On top of a camera quadcopter we need a cover that closes two openings over the flight boards and serves as the handhold for carrying.

Datum: aircraft centre, x across, y to the rear, in mm. It lies on a flat metal roof, 31 to 41 wide, whose openings are 21 x 28 round (0, -11) and 21 x 30 round (0, 22). Four M3 screws with 5.7 mm heads pass down through it at (±10.5, -31.8) and (±10.5, 44) into metal posts. They also hold the roof, and they are tightened to 0.15 N m.

The aircraft weighs 2.5 kg, and people will snatch it up by both long edges with one hand. It sits in full sun all summer. Keep it light. The volume is 20,000 a year.

A hand has to close round it, so it is 54.6 mm wide and 87.5 mm long, and its edges overhang the roof by 6.8 mm or more. The top is hollow across: flat for 28 mm in the middle, where the screw heads need a level seat, then curving up from 4 mm to rims 8.4 mm high. The raised rims stiffen the long edges and give the fingers depth.

ASA keeps its strength and colour in the sun. The part is moulded with 2 mm walls, thinning to 1.7 mm where the top curves up to the rims, and cored out from below. Three cross ribs and two long ones carry the pull from the edges to four bosses, and everything draws straight, without slides.

The bosses stand on the roof and take the screws' clamping. At 0.15 N m a screw pulls about 250 N, which on 22 mm² of boss is 11 MPa. Under the screw's head it is more: 15 MPa, on the 16 mm² between the head's edge and the hole. That is about a third of ASA's yield strength when cool, but in the summer sun the plastic creeps and the pull falls, so the screws also need a thread locker of a grade made for plastics.

CAD program (FreeCAD, mm):

```python
"""Top tray."""

import FreeCAD as App
import Part
from FreeCAD import Vector
from math import atan2, cos, radians, sin, tan

CORNERS = [(-1, -1), (1, -1), (1, 1), (-1, 1)]  # front left, front right, rear right, rear left
DRAFT, CORE_DRAFT, WALL, RIB, BLEND = 1, 0.6, 2, 1.2, 0.8
MOTOR_X, MOTOR_Y, SWEEP = 168, 138, 34
ROOT_SCREWS = (-190, -177)
TRAY_POST_Y = 44
TRAY_W, TRAY_Y, TRAY_T, TRAY_FLAT, TRAY_RIM, TRAY_LAND, TRAY_CORNERS = 54.6, (-39, 48.5), 4, 14, 8.4, 1.4, (9, 3)
TRAY_SEAM = (2.4, 0.4)  # round its base: height, depth. A step, which leaves the mould
TRAY_RIBS, TRAY_BOSS_D, TRAY_HOLE = (-13, 6, 25), 6.6, 3.4


def arm_xy(s):
    """A place on the rear right arm, in plan."""
    return MOTOR_X + s * cos(radians(SWEEP)), MOTOR_Y + s * sin(radians(SWEEP))


def fourfold(x, y):
    return [(sx * x, sy * y) for sx, sy in CORNERS]


def pair(x, y):
    return [(-x, y), (x, y)]


def rounded(x0, x1, y0, y1, z, front, rear):
    """A closed wire at height z, with the radii of its front and rear corners."""
    up = Vector(0, 0, 1)
    arcs = [
        Part.makeCircle(front, Vector(x0 + front, y0 + front, z), up, 180, 270),
        Part.makeCircle(front, Vector(x1 - front, y0 + front, z), up, 270, 360),
        Part.makeCircle(rear, Vector(x1 - rear, y1 - rear, z), up, 0, 90),
        Part.makeCircle(rear, Vector(x0 + rear, y1 - rear, z), up, 90, 180),
    ]
    edges = []
    for arc, following in zip(arcs, arcs[1:] + arcs[:1]):
        line = Part.makeLine(arc.valueAt(arc.LastParameter), following.valueAt(following.FirstParameter))
        edges += [arc, line]
    return Part.Wire(edges)


def drafted(plan, height, draft=DRAFT):
    """A plan (x0, x1, y0, y1, front radius, rear radius) extruded upward. It narrows by the draft toward the top."""
    x0, x1, y0, y1, front, rear = plan
    d = height * tan(radians(draft))
    base = rounded(x0, x1, y0, y1, 0, front, rear)
    top = rounded(x0 + d, x1 - d, y0 + d, y1 - d, height, front - d, rear - d)
    return Part.makeLoft([base, top], True, True)


def drafted_rib(x0, x1, y0, y1, start, end):
    """A rectangle extruded downward from start to end. It narrows by the draft toward the end."""
    d = (start - end) * tan(radians(DRAFT))
    # A wedge tapers along its y, which is then turned up to z
    wedge = Part.makeWedge(x0 + d, end, -y1 + d, -y1, x0, x1 - d, start, -y0 - d, -y0, x1)
    return wedge.rotated(Vector(0, 0, 0), Vector(1, 0, 0), 90)


INNER_SCREWS = fourfold(*arm_xy(ROOT_SCREWS[0]))
TRAY_POSTS = [*INNER_SCREWS[:2], *pair(INNER_SCREWS[1][0], TRAY_POST_Y)]


def trough(drop, spline=False):
    """All that lies under the tray's hollow face, lowered by drop. Its arcs can be splines."""
    half, edge = TRAY_W / 2 + 1, TRAY_W / 2 - TRAY_SEAM[1] - TRAY_LAND
    floor, rim, reach = TRAY_T - drop, TRAY_RIM - drop, TRAY_Y[1] + 1
    # The arc leaves the flat tangentially and ends at the rim
    run, rise = edge - TRAY_FLAT, rim - floor
    radius = (run**2 + rise**2) / (2 * rise)
    angle = atan2(rise, run)  # half of the arc's sweep
    mid_x, mid_z = TRAY_FLAT + radius * sin(angle), floor + radius * (1 - cos(angle))

    def point(x, z):
        return Vector(x, -reach, z)

    left = Part.Arc(point(-edge, rim), point(-mid_x, mid_z), point(-TRAY_FLAT, floor))
    right = Part.Arc(point(TRAY_FLAT, floor), point(mid_x, mid_z), point(edge, rim))
    if spline:
        left, right = left.toBSpline(), right.toBSpline()
    flat = Part.makeLine(point(-TRAY_FLAT, floor), point(TRAY_FLAT, floor))
    below = Part.makePolygon([point(edge, rim), point(half, rim), point(half, 0), point(-half, 0), point(-half, rim), point(-edge, rim)])
    profile = Part.Wire([left.toShape(), flat, right.toShape(), *below.Edges])
    return Part.Face(profile).extrude(Vector(0, 2 * reach, 0))


def tray_plan(inset):
    (y0, y1), half = TRAY_Y, TRAY_W / 2 - inset
    return -half, half, y0 + inset, y1 - inset, TRAY_CORNERS[0] - inset, max(TRAY_CORNERS[1] - inset, 1.4)


(y0, y1), (seam, step) = TRAY_Y, TRAY_SEAM
ribs = [
    *((-TRAY_W / 2, TRAY_W / 2, y - (RIB + 0.2) / 2, y + (RIB + 0.2) / 2) for y in TRAY_RIBS),
    *((x - RIB / 2, x + RIB / 2, y0, y1) for x, _ in TRAY_POSTS[:2]),
]

# cored out from below, with ribs and four bosses
room = drafted(tray_plan(WALL + step), TRAY_RIM).common(trough(WALL, spline=True))
# The roof's outer edges, without the two lines where its flat meets the arcs
roof_edges = [e for e in room.Edges if e.BoundBox.ZMin > 1 and abs(abs(e.CenterOfMass.x) - TRAY_FLAT) > 0.1]
room = room.makeFillet(BLEND, roof_edges)
boss_h = TRAY_RIM - WALL + 1
boss_r = TRAY_BOSS_D / 2
bosses = []
for x, y in TRAY_POSTS:
    boss = Part.makeCone(boss_r - boss_h * tan(radians(DRAFT)), boss_r, boss_h, Vector(x, y, -1))
    bosses.append(boss.rotated(Vector(x, y, 0), Vector(0, 0, 1), 90))  # its seam lies in the rib
room = room.cut([*(drafted_rib(*rib, TRAY_RIM - WALL, -1) for rib in ribs), *bosses])

tray = drafted(tray_plan(0), seam, draft=3 * DRAFT).fuse(drafted(tray_plan(step), TRAY_RIM + 1)).removeSplitter()
tray = tray.common(trough(0)).cut(room)
hole_h = TRAY_T + 1
hole_r = (TRAY_HOLE + 0.1) / 2
holes = [Part.makeCone(hole_r, hole_r - hole_h * tan(radians(CORE_DRAFT)), hole_h, Vector(x, y, 0)) for x, y in TRAY_POSTS]

result = tray.cut(holes).removeSplitter()
Part.show(result)
```
